The lid lock of a benchtop machine lies open on the shoulder of its bowl. Shut it in, so that fingers and splashes stay off the bolt, switches and wires. Datum: machine axis, y to the front, z = 0 on the shoulder.

- Lock bracket: y = 155 to 216, 36 mm high, with its own rear wall. Two screw heads stand out of its front, to y = 218.4. Ears with M3 threads have their outer faces at x = ±50, y = 177.5, z = 19.5.
- Lid handle, when shut: underside at z = 38.5. The lid's hinge lies at y = -158, z = 8.5.
- With the lid, a 2 mm plate comes down at x = 27 to 29, back from y = 209. Its lip, y = 187 to 209, reaches x = 35. A 4 mm pin comes down at (-18, 160.7).
- Bolt: on y = 198, z = 22.5, tip at x = 32. Staff must be able to push it back 6.5 mm with a 2.5 mm pin.
- Below, the wires arrive in a channel 103 mm wide that ends at z = -49, its front face at y = 202.
- The bowl's side is 184 mm in radius at the top and 188.5 mm at z = -48.

We need 1,000 a year, wiped with ethanol.

The cover carries no load, so 1 mm DC01 is enough: laser cut, folded and powder coated.

- **Roof:** its top is at z = 37, resting on the bracket's walls and 1.5 mm under the handle.
- **Sides:** they lie against the ears, where two M3 screws hold them, and follow the bowl down past its shoulder.
- **Front and chin:** the front drops 41 mm, then a 52 mm chin slopes back 18 degrees. It laps about 4 mm over the top of the wire channel, so splashes run off outside.
- **Back:** left open, since the bracket's rear wall closes most of it.
- **Roof openings:** a 6 mm slot passes the plate and widens to 11 × 27 mm only where the lip goes through. That leaves the lip about 1 mm at its tip and still stops a finger. An 8 mm slot, open to the rear, passes the pin on its arc.
- **Release:** a 3 mm hole in the side, in line with the bolt, takes the 2.5 mm pin.

CAD program (build123d, mm):

```python
"""Latch cover. Shuts in bolt, switches and wires, and laps over the top of the wire channel.
The origin is the middle of the roof's rear edge, on its top face: y = 155, z = 37 from the brief's datum.
SHOULDER_Z, BOLT_Z and GUARD_Z are heights over the bench."""

from math import radians, tan
from build123d import *

X, Y, Z = Vector(1, 0, 0), Vector(0, 1, 0), Vector(0, 0, 1)
ONWARD = (Align.CENTER, Align.MIN)
GUARD_SHEET, SHEET, STRIKE_SHEET, LATCH_SHEET = 1, 1.5, 2, 2.5  # every bend has an inside radius of one thickness
SHOULDER_Z = 316
LATCH_Y = 155
LATCH_DEPTH = 61
LATCH_H = 36
LATCH_EAR_X = 50
LATCH_EAR_Y = 22.5
LATCH_EAR_HOLE_H = 19.5
SOLENOID_BACK = 15.5
BOLT_Y, BOLT_Z = LATCH_Y + LATCH_DEPTH - LATCH_SHEET - SOLENOID_BACK, 338.5
STRIKE_X = 27
STRIKE_W = 22
STRIKE_SLOT = 6
SWITCH_T = 6.4
LID_PIN = (-18, LATCH_Y + LATCH_SHEET + SWITCH_T / 2)
GUARD_DEPTH, GUARD_FRONT, GUARD_H, CHIN_L, CHIN_ANGLE, PIN_HOLE, RELEASE_HOLE = 66, 41, 85, 52, 18, 8, 3  # the latch cover
GUARD_Z = SHOULDER_Z + LATCH_H + GUARD_SHEET


def outline(*corners):
    """A face through corners (x, y) or (x, y, fillet radius)."""
    with BuildSketch() as sketch:
        with BuildLine():
            Polyline([c[:2] for c in corners], close=True)
        make_face()
        for x, y, radius in (c for c in corners if len(c) == 3):
            fillet(sketch.vertices().sort_by_distance((x, y))[0], radius)
    return sketch.sketch


def setback(angle, t=SHEET):
    """From a bend's outer corner to where the flat ends."""
    return 2 * t * tan(radians(angle / 2))


def flange(at, way, side, width, length, angle=90, t=SHEET, corner=0):
    """Adds a bend and its leg. The flat ends at `at` on its outer face, runs along `way` and folds toward `side`.
    Gives the plane of the leg's outer face: y onward from the bend, z through the sheet."""
    end = Plane(at, way.cross(side), side)
    leg = Plane(end.location * Pos(Z=2 * t) * Rot(X=angle) * Pos(Z=-2 * t))
    with BuildPart() as fold:
        with BuildSketch(Plane(at, end.x_dir, -way)):
            Rectangle(width, t, align=ONWARD)
        revolve(axis=Axis(end.origin + side * 2 * t, end.x_dir), revolution_arc=angle)
        with BuildSketch(leg) as flat:
            Rectangle(width, length, align=ONWARD)
            if corner:
                fillet(flat.vertices().group_by(Axis.Y)[-1], corner)
        extrude(amount=t)
    add(fold.part)
    return leg


t, side = GUARD_SHEET, LATCH_EAR_X + GUARD_SHEET
roof_w, roof_l, bolt_y, strike_x = 2 * side - 4 * t, GUARD_DEPTH - 2 * t, BOLT_Y - LATCH_Y, STRIKE_X + STRIKE_SHEET / 2
with BuildPart() as cover:
    with BuildSketch():
        Rectangle(roof_w, roof_l, align=ONWARD)
    extrude(amount=-t)
    flange((roof_w / 2, roof_l / 2, 0), X, -Z, roof_l, t, t=t)
    with BuildSketch(Plane.YZ.offset(side)):  # the cheek follows the bowl
        chin_y = GUARD_DEPTH - (GUARD_H - GUARD_FRONT) * tan(radians(CHIN_ANGLE))
        add(outline((0, -2 * t), (0, t - LATCH_H, 3), (26, t - LATCH_H, 12), (30, -GUARD_H, 3), (chin_y, -GUARD_H),
                    (GUARD_DEPTH, -GUARD_FRONT), (GUARD_DEPTH, -3 * t), (roof_l, -2 * t)))
        with Locations((LATCH_EAR_Y, SHOULDER_Z + LATCH_EAR_HOLE_H - GUARD_Z)):
            Circle(4 / 2, mode=Mode.SUBTRACT)
    extrude(amount=t, dir=-X)
    mirror(about=Plane.YZ)
    front_l = GUARD_FRONT - 2 * t - setback(CHIN_ANGLE, t)
    front = flange((0, roof_l, 0), Y, -Z, roof_w, front_l, t=t)
    flange(front.origin + front.y_dir * front_l, front.y_dir, front.z_dir, roof_w, CHIN_L, CHIN_ANGLE, t, corner=3)
    with BuildSketch():  # the strike and the lid's pin pass here, a finger doesn't
        with Locations((strike_x, 0)):
            Rectangle(STRIKE_SLOT, bolt_y, align=ONWARD)
        with Locations((strike_x + 2.5, bolt_y - 0.5)):
            RectangleRounded(STRIKE_SLOT + 5, STRIKE_W + 5, 1)
        with Locations((LID_PIN[0], LID_PIN[1] - LATCH_Y)):
            SlotCenterPoint((0, -PIN_HOLE), (0, 0), PIN_HOLE)
    extrude(amount=-t, mode=Mode.SUBTRACT)
    with Locations(Pos(side, bolt_y, BOLT_Z - GUARD_Z) * Rot(Y=90)):  # without power, a pin pushes the bolt back through this
        Hole(RELEASE_HOLE / 2, t)

result = cover.part
```
